- Left-handed propeller of a ducted underwater thruster. It drives water toward the outlet when turning counter-clockwise, seen from the outlet.
- Datum: axis, z 0 at the motor carrier's face, outlet toward +z.
- It sits on a motor's outer rotor, 36 mm across, ending at z 25, with two M3 threads at 9.5 mm either side of the axis.
- Duct throat: 78 mm across from z 12 to 24. A fixed tail cone, 40 mm across, starts at z 31.
- Thrust: 51 N ahead, and 40 N astern with the motor reversed.
- Speed 3,500 rpm; torque 0.45 N·m, peak 0.6.
- Fresh and brackish water, with grit.
- 80 a year.

The rotor is the hub here, so the propeller is a cap over it: 40 mm outside to match the tail cone, bored 36.3 mm, with a 3 mm end wall for the two screws. At peak torque each screw carries 0.6 / 0.019 = 32 N. The cap starts at z 1 and ends at 28, clear of carrier and cone.

Three blades of 70 mm pitch reach 76 mm across, leaving 1 mm to the duct. Their sections are ellipses, the same from either edge, because the thruster also works astern.

Each blade carries about 17 N. Acting 11 mm out from the hub, that bends a root some 25 mm wide and 3 mm thick at roughly 8 MPa, low for PA12.

Printing gives the twisted blades without a mould, and tumbling smooths them. The thrust of a printed blade is still to be measured.

CAD program (build123d, mm):

```python
"""Propeller left."""

import math
from build123d import *

M3_CLEAR = 3.4
LEAD_IN = 0.5
DUCT_L = 42
HUB_R = 20
PROPELLER_R = 38
ROTOR_D = 36
ROTOR_END = 25
PROPELLER_END = 28
PROPELLER_SCREW_R = 9.5
BLADE_PITCH, BLADE_Z = 70, 19
BLADE = [(16, 20, 3.4), (23, 29, 2.8), (31, 35, 2.2), (39, 24, 1.6)]  # radius, chord, thickness
UP = (Align.CENTER, Align.CENTER, Align.MIN)


def left_and_right(points):
    return [(s * x, y) for x, y in points for s in (1, -1)]


PROPELLER_SCREWS = left_and_right([(PROPELLER_SCREW_R, 0)])
hand = -1

with BuildPart() as blade:
    for radius, chord, thick in BLADE:
        with BuildSketch(Plane.YZ.offset(radius)):
            with Locations((0, BLADE_Z)):
                Ellipse(chord / 2, thick / 2, rotation=hand * math.degrees(math.atan2(BLADE_PITCH, 2 * math.pi * radius)))
    loft()
    Cylinder(PROPELLER_R, 2 * DUCT_L, rotation=(0, 0, 180), mode=Mode.INTERSECT)
with BuildPart() as propeller:
    with Locations((0, 0, 1)):
        Cylinder(HUB_R, PROPELLER_END - 1, align=UP, rotation=(0, 0, 60))
    with PolarLocations(0, 3):
        add(blade.part)
    Cylinder(ROTOR_D / 2 + 0.15, ROTOR_END, align=UP, rotation=(0, 0, 60), mode=Mode.SUBTRACT)
    chamfer(propeller.faces().sort_by(Axis.Z)[0].inner_wires()[0].edges(), LEAD_IN)
    with Locations(*PROPELLER_SCREWS):
        Hole(M3_CLEAR / 2)

result = propeller.part
```
